A belt turns the hollow input of the forearm's gearbox, and the wheel on that input is yours.

Datum is the input's end face, positive away from the gearbox. The input is 34 mm outside and 21 mm inside, with six M3 threads on a 27.5 mm circle. The gearbox's housing starts 6 mm behind the face. A tube of 19 mm passes through the middle and must not be touched.

The belt is HTD 5M, 9 mm wide, with its middle 5.5 mm in front of the face. The motor's pulley has 30 teeth and side rims, and the ratio is 1 to 1. The belt is endless and has to slip on from the open end after the gearbox is in place. Peak torque is 1.9 N m at up to 3,750 rpm, running dry. 1,200 a year.

One to one means 30 teeth, so the wheel is 46.6 mm across its tips. A bought pulley would need a hub, and between the housing and the belt there is no length for one. I turn this one from 6061-T6 bar. The belt pulls with only 1.9 N m / 0.0239 m = 80 N, so aluminium is enough and adds little inertia at 3,750 rpm.

The rim reaches 3 mm back over the input's 34 mm outside. That centres the wheel and leaves 3 mm to the housing. Six M3 screws hold it, with their heads in a recess 35 mm across, so nothing stands in front of the belt.

The grooves are milled 10 mm deep from the open end and stop there. The belt slides on from that side, which is why there are no rims; the motor's pulley guides it. The 21 mm bore clears the inner tube by 1 mm all round.

Plain 3.2 mm rounds won't do for the grooves, because their mouths narrow to 3.0 mm between sharp lips. An HTD 5M belt has a radius of about 0.4 mm at the root of each tooth, and such lips would cut into it. So I round the lips by 0.4 mm, as on any HTD 5M pulley, and the mouths stay 3.2 mm wide. A 2 mm end mill can follow that from the open end.

The model, in FreeCAD:

```python
"""Roll pulley. It has no rims, so that the belt slides on from the open end; the motor's pulley guides it."""

import math
import FreeCAD as App
import Part
from FreeCAD import Vector

CLEAR = {3: 3.4, 4: 4.5, 5: 5.5, 6: 6.6, 8: 9, 10: 11, 12: 13.5}


def polar(radius, angle):
    return radius * math.cos(math.radians(angle)), radius * math.sin(math.radians(angle))


def ring(diameter, count, start=0):
    return tuple(polar(diameter / 2, start + 360 * k / count) for k in range(count))


def turned(profile):
    """The solid that a closed (radius, z) profile sweeps about Z."""
    points = [Vector(r, 0, z) for r, z in profile]
    face = Part.Face(Part.makePolygon([*points, points[0]]))
    return face.revolve(Vector(0, 0, 0), Vector(0, 0, 1), 360)


def broken(corners):
    """A profile from (radius, z) corners; a third number is that corner's chamfer."""
    points = []
    for before, (r, z, *edge), after in zip([corners[-1], *corners], corners, [*corners[1:], corners[0]]):
        for other in (before, after) if edge else ():
            step = edge[0] / math.hypot(other[0] - r, other[1] - z)
            points.append((r + (other[0] - r) * step, z + (other[1] - z) * step))
        if not edge:
            points.append((r, z))
    return points


SERVO_REACH = 30
HOLLOW_END = -31.5
HOLLOW_BORE = 21
HOLLOW_INPUT = 34
SCREW_SIZE, SCREW_GRIP, SCREW_SPOTS = 3, 6, ring(27.5, 6)
PULLEY_TEETH = 30

# The HTD 5M belt's section; the land is measured from the pitch line
HTD_PITCH, HTD_LAND, HTD_TOOTH, HTD_GROOVE = 5, 0.57, 2.06, 3.2
HTD_TIP = PULLEY_TEETH * HTD_PITCH / (2 * math.pi) - HTD_LAND

PULLEY_FACE = 10
PULLEY_RIM = 1
PULLEY_BELT = PULLEY_RIM + PULLEY_FACE / 2
HOUSING_NOSE = 174
HOLLOW_X = HOUSING_NOSE - 16
BRACKET_X = 96
ROLL_BELT_Z = HOLLOW_X + HOLLOW_END - (BRACKET_X + SERVO_REACH + 1 - PULLEY_BELT)  # the belt's middle, from the face of the reducer's input
ROLL_PULLEY_PILOT, ROLL_PULLEY_TOP, ROLL_PULLEY_RECESS = 3, ROLL_BELT_Z + PULLEY_FACE / 2, 35
ROLL_PULLEY_PROFILE = [
    (HOLLOW_BORE / 2, 0), (HOLLOW_INPUT / 2, 0), (HOLLOW_INPUT / 2, -ROLL_PULLEY_PILOT, 0.5), (HTD_TIP, -ROLL_PULLEY_PILOT, 0.5), (HTD_TIP, ROLL_PULLEY_TOP),
    (ROLL_PULLEY_RECESS / 2, ROLL_PULLEY_TOP, 0.5), (ROLL_PULLEY_RECESS / 2, SCREW_GRIP), (HOLLOW_BORE / 2, SCREW_GRIP, 0.5),
]
ROLL_PULLEY_HOLES = [Part.makeCylinder(CLEAR[SCREW_SIZE] / 2, SCREW_GRIP + 2, Vector(x, y, -1)) for x, y in SCREW_SPOTS]
GROOVE_LIP = 0.4  # radius of the grooves' lips, which lie at the roots of the belt's teeth


def groove_cutters():
    """What the end mill takes out for each groove: a round for the belt's tooth, with rounded lips."""
    r, top = HTD_GROOVE / 2, HTD_TIP + 0.001  # the lips' rounds end a hair above the tips, for a clean cut
    depth = HTD_TIP - HTD_TOOTH - 0.2 + r
    floor = ROLL_PULLEY_TOP - PULLEY_FACE
    centre = Vector(0, depth, floor)
    reach = top - GROOVE_LIP
    turn = math.degrees(math.acos((depth**2 + reach**2 - (r + GROOVE_LIP) ** 2) / (2 * depth * reach)))
    sides = []
    for side in (-1, 1):
        lip = Vector(*polar(reach, 90 + side * turn), floor)
        inward = (centre - lip).normalize()
        outward = Vector(*polar(1, 90 + side * turn), 0)
        middle = (inward + outward).normalize()
        sides.append([lip + inward * GROOVE_LIP, lip + middle * GROOVE_LIP, lip + outward * GROOVE_LIP, lip + outward * (GROOVE_LIP + 1)])
    right, left = sides
    wire = Part.Wire([
        Part.Arc(right[0], right[1], right[2]).toShape(),
        Part.LineSegment(right[2], right[3]).toShape(),
        Part.LineSegment(right[3], left[3]).toShape(),
        Part.LineSegment(left[3], left[2]).toShape(),
        Part.Arc(left[2], left[1], left[0]).toShape(),
        Part.Arc(left[0], centre - Vector(0, r, 0), right[0]).toShape(),
    ])
    groove = Part.Face(wire).extrude(Vector(0, 0, PULLEY_FACE + 1))
    return [groove.rotated(Vector(0, 0, 0), Vector(0, 0, 1), 360 * k / PULLEY_TEETH) for k in range(PULLEY_TEETH)]


ROLL_PULLEY_GROOVES = groove_cutters()

pulley = turned(broken(ROLL_PULLEY_PROFILE))
pulley = pulley.cut(ROLL_PULLEY_HOLES)
pulley = pulley.cut(ROLL_PULLEY_GROOVES)

result = pulley
Part.show(result)
```
